Carry two limit switches inside an actuator's tube. Lengths run from the tube's seat; a cap closes the far end at 347.1 mm. Under the roof is a channel 1.8 mm high and 24 mm wide, on ledges 21.2 mm apart. The seat has a 14 mm wide slot in line with it.

The switches measure 19.8 x 10.2 x 6.4 mm and lie flat below the channel, centred at 19.5 and 327.9 mm. Each has two 2.35 mm holes, 9.5 mm apart along the tube, 1.3 mm right of centre. Their plungers point left. On its right each carries a diode, 5.4 mm thick and 7.5 mm long, soldered to its tags with its axis 6.95 mm right of centre.

A cam slides past on a collar with 0.2 mm of play, and must press each plunger in by 1.15 mm. Its back runs 9.2 mm left of centre, its top 0.5 mm below the ledges' upper faces. The collar's flat passes under the switches, 6.55 mm below those faces. Two 1.7 mm wires run between the switches. −20 to 60 °C; 50,000 a year.

The switches need exact places 308 mm apart, on a part that slides in with everything soldered. A moulded strip gives the places, and PA6-GF30 keeps it straight at 1.4 mm thick, which leaves 0.4 mm of play in the channel. It is 23.2 mm wide and ends 0.8 mm short of the cap. A tongue 12 mm wide enters the seat's slot.

Each switch lies in a pocket 0.6 mm deep, over two 2.2 mm pegs. The pegs' ends are heat-staked to 4.2 mm heads, which saves four screws.

A plunger's reaction pushes the cam away, and play would then eat into its 1.15 mm of travel. A rail, 3.7 mm high, therefore stands against the cam's back on the same strip. Cam and switch stay in step wherever the strip sits. The rail has no play of its own, as 0.1 mm behind the cam would leave a plunger only 1.05 mm. Its draft leans it back by 0.04 mm, so its foot stands that much forward and its tip is in line with the cam's back: a plunger goes in by at least 1.15 mm. Nothing binds, as the strip can give way by 0.4 mm each way, and foot and collar ask for 0.04 + 0.2 = 0.24 mm.

Two ribs, 3.2 mm apart, pinch the pair of wires, 3.4 mm wide, and keep them out of the cam's way.

CAD program (CadQuery, mm):

```python
"""Switch strip. As fitted, with the pegs heat-staked over the switches."""

import cadquery as cq

STROKE = 304.8
OVERRUN = 3  # from each end of the stroke to its hard stop; the switches open 1.5 early, and the idling motor runs down in 1.6
SEAT_Z = 26.5
TONGUE_SLOT = 14
GASKET_GAP = 0.4
CAP_GAP = 0.75
HEAD_END = 34.5
NUT_HEX = 10
NUT_Z = HEAD_END + OVERRUN  # the nut's rear face, closed
CAM_BACK = -9.2
CAM_FROM = 6
TUBE_L = 346
TUBE_Z = SEAT_Z + GASKET_GAP
CAP_Z = TUBE_Z + TUBE_L + CAP_GAP
STRIP_W = 23.2
STRIP_T = 1.4
TONGUE_L = 5
STRIP_GAP = 0.8
STRIP_END = CAP_Z - STRIP_GAP
WIRE_RIBS, RIB_T, RIB_H = (5, 9.2), 1, 2.4
RAIL_T, RAIL_H, RAIL_LEAN = 0.9, 3.7, 0.04  # the rail backs the cam, so that the play of strip and collar takes nothing off the plungers' travel; its draft leans it back by 0.04, so its foot stands that much forward
SWITCH_X, POCKET_DEPTH, POCKET_FROM, POCKET_TO = 1.3, 0.6, -6.3, 9.8
PEG_D, PEG_HEAD_D, PEG_HEAD = 2.2, 4.2, 0.4
SWITCH_L = 19.8
SWITCH_T = 6.4
SWITCH_PITCH = 9.5
PLUNGER_X = -2.5
SWITCHES = (NUT_Z + CAM_FROM - PLUNGER_X, NUT_Z + NUT_HEX + STROKE - PLUNGER_X - STRIP_GAP / 2)
PEGS = [(SWITCH_X, z + side * SWITCH_PITCH / 2) for z in SWITCHES for side in (-1, 1)]


def tapered(sketch, height, degrees):
    """A sketch raised along z with draft: it narrows away from its own plane."""
    return cq.Workplane("XY").placeSketch(sketch).extrude(height, taper=degrees)


def strip_moulding(proud=0.0):
    """Lies along y with its inner face on z = 0; the tube's seat is at y = 26.5. Drawn roof side down: z points away from the roof, and left is -x.
    proud is how far the pegs stand out of the switches before staking: the heads take 1.5 mm, and 0 is as fitted."""
    middle = sum(SWITCHES) / 2
    plan = cq.Sketch().rect(STRIP_W, STRIP_END - SEAT_Z).vertices(">Y").chamfer(1)
    tongue = cq.Sketch().rect(TONGUE_SLOT - 2, 2 * TONGUE_L).vertices("<Y").chamfer(1)  # half of it lies within the strip
    strip = (
        tapered(plan, -STRIP_T, 3)
        .translate((0, (SEAT_Z + STRIP_END) / 2, 0))
        .union(tapered(tongue, -STRIP_T, 3).translate((0, SEAT_Z, 0)))
    )

    rib = cq.Sketch().rect(RIB_T, SWITCHES[1] - SWITCHES[0] - 3 * SWITCH_L).vertices().fillet(0.4)
    for x in WIRE_RIBS:  # the two long wires are pressed in between these
        strip = strip.union(tapered(rib, RIB_H, 1).translate((x, middle, 0)))

    rail = cq.Sketch().rect(RAIL_T, SWITCHES[1] - SWITCHES[0] + SWITCH_L).vertices().fillet(0.3)
    strip = strip.union(tapered(rail, RAIL_H, 0.6).translate((CAM_BACK + RAIL_LEAN - RAIL_T / 2, middle, 0)))

    # the roots of the ribs and the rail
    roots = cq.selectors.BoxSelector(
        (-STRIP_W / 2 + 0.5, SEAT_Z + 2, -0.1), (STRIP_W / 2 - 0.5, STRIP_END - 2, 0.1), boundingbox=True
    )
    strip = strip.edges(roots).fillet(0.3)

    pocket = cq.Sketch().rect(POCKET_TO - POCKET_FROM, SWITCH_L + 0.5).vertices().fillet(0.5)  # for a switch and its diode
    for z in SWITCHES:
        strip = strip.cut(tapered(pocket, -POCKET_DEPTH, 3).translate(((POCKET_FROM + POCKET_TO) / 2, z, 0)))

    pegs = (
        cq.Workplane("XY", origin=(0, 0, -POCKET_DEPTH))
        .pushPoints(PEGS)
        .circle(PEG_D / 2)
        .extrude(SWITCH_T + proud)
    )
    return strip.union(pegs)


heads = (
    cq.Workplane("XY", origin=(0, 0, SWITCH_T - POCKET_DEPTH))
    .pushPoints(PEGS)
    .circle(PEG_HEAD_D / 2)
    .extrude(PEG_HEAD)
)

result = strip_moulding().union(heads)
```
